A slow cam in a pool cleaner is driven at 1/387 of a turbine's 370 rpm by six identical compound gears, loose in turn on two 5 mm steel pins 23.125 mm apart, each stage 4.5 mm further along than the last. The turbine's pinion has ten teeth of module 1.25, 20 degrees, shifted by +0.3; the last gear's small end plugs into a socket of that same tooth form, 4.4 mm deep, and turns the cam with up to 0.65 N m. All run flooded in pool water, and 240,000 are needed a year.

Six equal stages for 387:1 means 2.7 each, so 27 teeth and a 10-tooth pinion, which also fit the pins' spacing. One shape for all six stages needs only one kind of tool, but the last stage then sets its strength. There the tooth force is 38.5 N (0.65 / 0.0169 m) on a face of 3.6 mm. The roots are rounded to 0.5 mm to take the notch out of these narrow teeth, and the pinion is shifted by +0.3 to thicken its teeth.

Gears on one pin are 9 mm apart, so each is 8.85 mm long and leaves 0.15 mm of end play. A hub 0.45 mm proud bears on the next pinion and keeps the toothed wheels apart. The 4.8 mm long pinion fills the cam's socket.

It is moulded in acetal, which runs on steel in water. A groove in the large wheel leaves a 2 mm web. Both ends of the bore have lead-ins for a pin pushed through a whole row.

The model, in CadQuery:

```python
"""Reduction gear. Neighbours bear on each other at hub and pinion, and their wheels stay apart."""

import math
import cadquery as cq

WALL = 2.5
RIB = 2.0
DRAFT = 0.6
END_PLAY = 0.15  # between neighbours on one gear pin
LEAD = 0.6  # lead-in of bores and seats
MODULE = 1.25
PRESSURE_ANGLE = 20
SHIFT = 0.3
BACKLASH = 0.25
TURBINE_TEETH = 10
SLOW_TEETH = 27
BORE_D = 5.2
HUB_R = 4.8
HUB_PROUD = 0.45
SLOW_FACE = 3.6
SLOW_STEP = 4.5
SLOW_ROOT = 0.5  # radius at the roots of the reduction gears' narrow teeth, which turn the cam


def slope(length, angle=DRAFT):
    return abs(length) * math.tan(math.radians(angle))


def polar(radius, angle):
    return radius * math.cos(math.radians(angle)), radius * math.sin(math.radians(angle))


SLOW_L = 2 * SLOW_STEP - END_PLAY


def turned(corners):
    """A section (r, z) turned about z."""
    return cq.Workplane("XZ").polyline(corners).close().revolve(360, (0, 0, 0), (0, 1, 0))


def groove(inner, outer, mouth, floor):
    """The ring that cores a thick wheel out from one side."""
    lean = slope(floor - mouth, 1)
    ring = turned([(inner, mouth), (outer, mouth), (outer - lean, floor), (inner + lean, floor)])
    return ring.faces(">Z").edges().fillet(0.6)


def teeth(count, shift=0.0, addendum=0.9, dedendum=1.2, fillet_r=SLOW_ROOT):
    """An involute gear's outline with a tooth on +x; fillet_r rounds its roots."""
    pitch, pressure = MODULE * count / 2, math.radians(PRESSURE_ANGLE)
    base, root, tip = pitch * math.cos(pressure), pitch + MODULE * (shift - dedendum), pitch + MODULE * (shift + addendum)
    thickness = MODULE * (math.pi / 2 + 2 * shift * math.tan(pressure)) - BACKLASH / 2

    def half_angle(r):
        roll = math.acos(min(base / r, 1))
        return math.degrees(thickness / (2 * pitch) + math.tan(pressure) - pressure - math.tan(roll) + roll)

    middle, step = (root + tip) / 2, 360 / count
    profile = cq.Workplane("XY").moveTo(*polar(root, -half_angle(root)))
    for k in range(count):
        at = k * step
        profile = (
            profile.threePointArc(polar(middle, at - half_angle(middle)), polar(tip, at - half_angle(tip)))
            .threePointArc(polar(tip, at), polar(tip, at + half_angle(tip)))
            .threePointArc(polar(middle, at + half_angle(middle)), polar(root, at + half_angle(root)))
            .threePointArc(polar(root, at + step / 2), polar(root, at + step - half_angle(root)))
        )
    face = cq.Face.makeFromWires(profile.close().val())
    return face.fillet2D(fillet_r, [corner for corner in face.Vertices() if corner.Center().Length < pitch])


def toothed(face, start, width):
    """A gear's outline extruded by width from the height start."""
    solid = cq.Solid.extrudeLinear(face, cq.Vector(0, 0, width))
    return cq.Workplane(obj=solid).translate((0, 0, start))


def root_r(count, shift=0.0):
    return MODULE * (count / 2 + shift - 1.2)


top = HUB_PROUD + SLOW_FACE
wheel = toothed(teeth(SLOW_TEETH, -SHIFT), HUB_PROUD, SLOW_FACE)
pinion = toothed(teeth(TURBINE_TEETH, SHIFT), top, SLOW_L - top)
hub = cq.Workplane("XY").circle(HUB_R + 0.4).extrude(HUB_PROUD)

# A running bore on a 5 mm pin, drafted from its waist to each mouth
waist = 1
bore = turned([
    (0, 0),
    (BORE_D / 2 + slope(waist), 0),
    (BORE_D / 2, waist),
    (BORE_D / 2 + slope(SLOW_L - waist), SLOW_L),
    (0, SLOW_L),
])

# The cones at the mouths of the bore
depth = LEAD + 0.2
low_r = BORE_D / 2 + LEAD
high_r = (BORE_D + 0.1) / 2 + LEAD
low_lead = turned([(0, 0), (low_r, 0), (low_r - depth, depth), (0, depth)])
high_lead = turned([(0, SLOW_L - depth), (high_r - depth, SLOW_L - depth), (high_r, SLOW_L), (0, SLOW_L)])

result = (
    wheel.union(pinion)
    .union(hub)
    .cut(groove(HUB_R + 0.4, root_r(SLOW_TEETH, -SHIFT) - WALL, HUB_PROUD, top - RIB))
    .cut(bore)
    .cut(low_lead)
    .cut(high_lead)
)
```
